A gripper for drums turns on a crossed roller bearing. We need the ring that centres the gripper's flange on that bearing and holds it off the part that stands still.

From the bearing's front face:
- The turning inner ring has a 115 mm bore, is 28 mm wide and reaches out to 178 mm diameter. The outer ring outside it does not turn.
- The gripper's flange must stand 2 mm in front. It has a recess 166 mm across and 3 mm deep, and a 100 mm bore that must stay open.
- Twelve M8 screws on a 139 mm circle pass through the inner ring into the flange and clamp all three.

The joint carries 1.25 kN m of bending from a full drum. A shaft through the bore turns the gripper directly, so the only torque on the joint is the bearing's own drag. Indoors. One a machine, 40 a year.

Two diameters have to run true to each other, so the ring is turned from S355 hollow bar.

Its flange is 5 mm thick: 3 mm fill the recess and 2 mm stand proud, which keeps the gripper off the bearing's outer ring. At 165.9 mm across it centres in the 166 mm recess and touches only the turning ring.

Behind it a 114.9 mm spigot goes 20 mm into the 115 mm bore, short of its full 28 mm. Both fits have 0.1 mm of play, so the parts go together by hand. The bore continues the gripper's 100 mm opening and leaves the spigot a wall of 7.5 mm.

Twelve 9 mm clearance holes pass the screws. The bending pulls on the most loaded one with 4 × 1250/(12 × 0.139) = 3.0 kN. An M8 screw of grade 8.8 clamps with about 16 kN, so the joint stays closed. The ring is zinc plated.

CAD program (OpenSCAD, mm):

```openscad
// Bearing spacer. z = 0 is the flange's front, 5 mm in front of the bearing's front face; z runs into the bearing.

$fn = 192;
eps = 0.01;

CLEAR_M8 = 9;  // ISO 273, medium
TILT_BEARING = [115, 240, 28];
TILT_INNER_PCD = 139;
SPIGOT_PLAY = 0.1;
CARRIER_BORE = 100;
CARRIER_RECESS = [166, 3];
SPACER_T = 5;

// [diameter, z, chamfer]
BEARING_SPACER = [
    [CARRIER_BORE, 0, 0.5],
    [CARRIER_RECESS[0] - SPIGOT_PLAY, 0, 0.5],
    [CARRIER_RECESS[0] - SPIGOT_PLAY, SPACER_T],
    [TILT_BEARING[0] - SPIGOT_PLAY, SPACER_T],
    [TILT_BEARING[0] - SPIGOT_PLAY, SPACER_T + 20, 1],
    [CARRIER_BORE, SPACER_T + 20, 0.5]
];  // centres the gripper's flange on the bearing

function toward(a, b, distance) = a + (b - a) / norm(b - a) * distance;

// The corners of a turned piece's section, as [radius, z].
function section_corners(corners) =
    let (spots = [for (c = corners) [c[0] / 2, c[1]]], n = len(spots))
    [for (k = [0 : n - 1])
        each len(corners[k]) > 2
            ? [for (j = [k + n - 1, k + 1]) toward(spots[k], spots[j % n], corners[k][2])]
            : [spots[k]]];

module half_section(corners) {
    polygon(section_corners(corners));
}

module circle_of(count, pcd, start = 0) {
    for (k = [0 : count - 1])
        rotate([0, 0, start + 360 * k / count])
            translate([pcd / 2, 0, 0])
                children();
}

difference() {
    rotate_extrude() half_section(BEARING_SPACER);
    circle_of(12, TILT_INNER_PCD)
        translate([0, 0, -eps])
            cylinder(d = CLEAR_M8, h = SPACER_T + 2 * eps);
}
```
